A wafer pre-aligner's case needs a lid through which its sensor tower and its moving spindle rise. Positions are in mm, x from the case's middle, y from the front panel's face.

- The case is 250 wide and 308 long. Two bars carry the lid: M3 at x ±119.5, y 49, 119, 189, 259.
- The tower fills x -42 to 22, y 20 to 92, with its upright edges chamfered 2.5 mm. The lid is lowered over it.
- The spindle's neck, 22 across, travels x -20 to 0 and y 106 to 226, and needs 2 mm all round.
- A vacuum switch snaps into a 36 mm square hole at x 68.5, y 50; its sleeve has 2 mm corner radii, and its catches suit 3 mm.
- Two tracks for sliding slot covers hang underneath: M3 at x -72.5 and 52.5, y 94, 169, 244. The upper cover slides 0.5 mm below the lid. Tracks, covers and switch weigh about 0.3 kg.
- The lid must be earthed. Clean enclosure; 300 a year.

The lid must leave room for tower and spindle, and hold the slot's covers and a switch. The switch's catches set the thickness at 3 mm. I mill it from 6061-T6 sheet of that thickness, 250 x 308 mm, in one holding.

The spindle's slot is 46 mm wide: 22 for the neck, 20 for its travel and 2 clear on each side. It ends at y 239, which is 226 + 11 + 2, with 13 mm corner radii that follow the neck at the same 2 mm.

At its near end the neck comes within 3 mm of the tower. No useful strip of metal fits between them, so slot and tower share one opening. Around the tower it leaves 0.5 mm.

All fourteen screws are countersunk, because 3 mm has no depth for a sunk cap head; the countersinks are 1.7 mm deep. They stay bare when the plate is anodised, and so earth it. The upper edges have a 1 mm chamfer.

The part in CadQuery (millimetres):

```python
"""Top plate."""

import cadquery as cq

WIDTH = 250
DEPTH = 350
FLANGE = 21
CASE_D = DEPTH - 2 * FLANGE
TOP_T = 3
COVER_T = 1.5
INNER_X = WIDTH / 2 - COVER_T
TIE_W = 8
TIE_X = INNER_X - TIE_W / 2
AXIS_X = -10  # centre line of tower, chuck and mounting holes
TOP_CHAMFER = 1
THREAD = {2.5: (0.45, 2.9, 5, 5.6), 3: (0.5, 3.4, 6.2, 6.72), 4: (0.7, 4.5, 8, 8.96)}
BEZEL_AT = (68.5, 50)
BEZEL_CUT = 36
BEAM_Y = 66
CHUCK_Y = BEAM_Y + 100  # mid travel, where a 200 mm wafer is scanned
Y_TRAVEL, X_TRAVEL = 60, 10  # each way, to the buffers
TOWER_W = 64
TOWER_Y = 20
TOWER_END = 92
OVERRUN = 2
NECK_D = 22
SHIELD = (76, 120)
SLOT_R = NECK_D / 2 + OVERRUN
SLOT_W = 2 * (SLOT_R + X_TRAVEL)
LEAF_T = 1
LEAF_PLAY = 0.5
LEAF_SLIP = Y_TRAVEL / 3  # how far each sheet runs, each way, before it takes the next along
LEAF_LS = [SHIELD[1] + 2 * n * (LEAF_SLIP + LEAF_T) for n in (1, 2)]
LEAF_EARS = ((107, 77), (115, 117))
LEAF_YS = (CHUCK_Y + 10, TOWER_END + LEAF_PLAY + LEAF_LS[1] / 2)  # pushed back, as they pass the tower with the top plate
TRACK_RUN = 168
TRACK_Y = LEAF_YS[1] - (TRACK_RUN - LEAF_EARS[1][1]) / 2


def row(count, pitch, middle=0):
    return [middle + (k - (count - 1) / 2) * pitch for k in range(count)]


def pair(pitch, middle=0):
    return row(2, pitch, middle)


def grid(us, vs):
    return [(u, v) for u in us for v in vs]


TOP_SCREW_YS = row(4, 70, CASE_D / 2)
TOP_TRACK_HOLES = grid(pair(2 * 62.5, AXIS_X), row(3, 75, TRACK_Y))

tower, end = TOWER_W / 2 + 0.5, CHUCK_Y + Y_TRAVEL + SLOT_R
_, hole, _, mouth = THREAD[3]

top = (
    cq.Workplane("XY")
    .box(WIDTH, CASE_D, TOP_T, centered=(True, False, False))
    .faces(">Z")
    .edges()
    .chamfer(TOP_CHAMFER)
)

# Openings for tower, spindle and vacuum switch, and the screws
tower_opening = (
    cq.Workplane("XY", origin=(AXIS_X, TOWER_Y - 0.5, 0))
    .box(2 * tower, TOWER_END - TOWER_Y + 1, TOP_T, centered=(True, False, False))
    .edges("|Z")
    .fillet(2.5)
)
spindle_slot = (
    cq.Workplane("XY", origin=(AXIS_X, TOWER_END, 0))
    .box(SLOT_W, end - TOWER_END, TOP_T, centered=(True, False, False))
    .edges("|Z and >Y")
    .fillet(SLOT_R)
)
bezel_opening = (
    cq.Workplane("XY", origin=(*BEZEL_AT, 0))
    .box(BEZEL_CUT, BEZEL_CUT, TOP_T, centered=(True, True, False))
    .edges("|Z")
    .fillet(2)
)
top = (
    top.cut(tower_opening)
    .cut(spindle_slot)
    .cut(bezel_opening)
    .faces(">Z")
    .workplane(origin=(0, 0, 0))
    .pushPoints(grid(pair(2 * TIE_X), TOP_SCREW_YS) + TOP_TRACK_HOLES)
    .cskHole(hole, mouth, 90)
)

result = top
```
